- Turntable that carries a nodding mirror round and round at 30 rpm, reversing at random; torque up to 20 mN m.
- Datum: turning axis; heights from the top of the fixed acetal lid; x points toward the mirror's follower.
- Lid: bore 9.2, from -2.8 to 0. A fixed wall stands outside radius 18.4.
- Below: a gear's flat top at -3 supports it.
- Shaft: 6 across, flats 4.8 apart, normal to x; retaining clip's underside at +2.85.
- Mirror holder: swings on a 2 x 18 pin, knurled at one end, along y, at x 5.5, height 9. Its hub is 14.1 long.
- Holder's spring: a straight 0.3 mm wire end lies along x at y 6.7, height 6.5, reaching to x -1.5. It presses down with 0.14 N and must not slip sideways.
- 30,000 a year.

Nylon runs well in an acetal bore and grips a knurled pin, so the table needs no bushes.

The hub is 9 mm, with 0.2 mm of play in the lid, and stands on the gear. Its bore repeats the shaft's flats with 0.1 mm to spare. A disc of 13.5 mm radius and 1.6 mm thickness turns 1 mm above the lid and ends 0.25 mm under the clip.

Two cheeks, 14.4 mm apart at the foot and 14.5 mm at the pin, leave 0.2 mm on each side of the holder's hub. They are 1.8 mm thick and 6 mm wide at the foot, with rounded tops. Their pin holes are 1.98 mm, a light press, and one side pin in the mould forms both, so that they line up.

A small post stands under the spring's wire end. Its notch is 1.1 mm wide and 1 mm deep, with its floor where the wire's underside lies, so the wire drops in from above and can't walk off.

CAD program (build123d, mm):

```python
"""Table. Turns without end. Its hub is the upper journal, and stands on the output gear. Heights here are from the toy's floor, with the lid's top at z = 86."""

from build123d import *

WALL = 2.0
THIN_WALL = 1.6
DRAFT, RIB_DRAFT = 1.0, 0.6
RUNNING = 0.2
PRESS = 0.02
HOUSING_Z = 73
LID_Z = 84
HOUSING_FLOOR, LID_TOP = HOUSING_Z + WALL, LID_Z + WALL
FACE = 3
LEVEL_GAP = 0.5
LOW_Z = HOUSING_FLOOR + 1.5
HIGH_Z = LOW_Z + FACE + LEVEL_GAP
GEARS_TOP = HIGH_Z + FACE
PIN_D = 2
TABLE_R, TABLE_Z, TABLE_HUB_D = 13.5, LID_TOP + 1, 9
TABLE_TOP = TABLE_Z + THIN_WALL
SHAFT_D = 6
SHAFT_FLATS = 4.8
PIVOT_R = 5.5
PIVOT_Z = 95
PIVOT_L = 18
CHEEK_IN = 7.2
CHEEK_W = 6
COIL_R = 2.5
COIL_WIRE = 0.3
COIL_Y = 6.7
REAR_LEG = 7
LEG_NOTCH_W, LEG_NOTCH_H, LEG_NOTCH_OFF = 1.1, 1, 0.25


def turned(points, start=0, arc=360, mode=Mode.ADD):
    """An (r, z) outline revolved about the upright axis, through arc from the heading start."""
    with BuildSketch(Plane.XZ.rotated((0, 0, start))) as section:
        Polygon(*points, align=None)
    return revolve(section.sketch, Axis.Z, arc, mode=mode)


def rib(length, thick, root, tip, place=Location(), draft=RIB_DRAFT, mode=Mode.ADD):
    """A drafted rib along the x of place, thick at its root."""
    with BuildSketch(Plane(place * Pos(0, 0, root) * Rot(0 if tip > root else 180, 0, 0))) as foot:
        Rectangle(length, thick)
    return extrude(foot.sketch, abs(tip - root), taper=draft, mode=mode)


def flats(play):
    """The section of the output shaft between its flats."""
    with BuildSketch() as section:
        Circle((SHAFT_D + play) / 2)
        Rectangle(SHAFT_FLATS + play, 2 * SHAFT_D, mode=Mode.INTERSECT)
    return section.sketch


def pivot_bore(d):
    with Locations(Pos(PIVOT_R, 0, PIVOT_Z) * Rot(90, 0, 0)):
        Cylinder(d / 2, 2 * PIVOT_L, mode=Mode.SUBTRACT)


hub, cheek_t = TABLE_HUB_D / 2, PIVOT_L / 2 - CHEEK_IN
with BuildPart() as table:
    turned([(0, GEARS_TOP), (hub - 0.3, GEARS_TOP), (hub, GEARS_TOP + 0.3), (hub, TABLE_Z - 0.5), (hub + 0.5, TABLE_Z), (TABLE_R, TABLE_Z), (TABLE_R, TABLE_TOP), (0, TABLE_TOP)])
    extrude(Pos(0, 0, GEARS_TOP) * flats(RUNNING / 2), TABLE_TOP - GEARS_TOP, mode=Mode.SUBTRACT)
    # Cheeks for the pivot pin
    with BuildPart() as cheeks:
        for side in (-1, 1):
            rib(CHEEK_W, cheek_t, TABLE_TOP, PIVOT_Z + CHEEK_W / 2, Pos(PIVOT_R, side * (CHEEK_IN + cheek_t / 2)))
        fillet(cheeks.edges().filter_by(Axis.Y).group_by(Axis.Z)[-1], CHEEK_W / 2 - 0.4)
        pivot_bore(PIN_D - PRESS)
    # Post with a notch that seats the follower spring's rear leg
    post, seat = Pos(PIVOT_R - REAR_LEG + 1.2, COIL_Y + 0.6), PIVOT_Z - COIL_R - COIL_WIRE / 2
    rib(THIN_WALL, 3, TABLE_TOP, seat + LEG_NOTCH_H, post)
    rib(2 * THIN_WALL, LEG_NOTCH_W, seat + LEG_NOTCH_H, seat, post * Pos(0, -LEG_NOTCH_OFF), draft=DRAFT, mode=Mode.SUBTRACT)

result = table.part
```
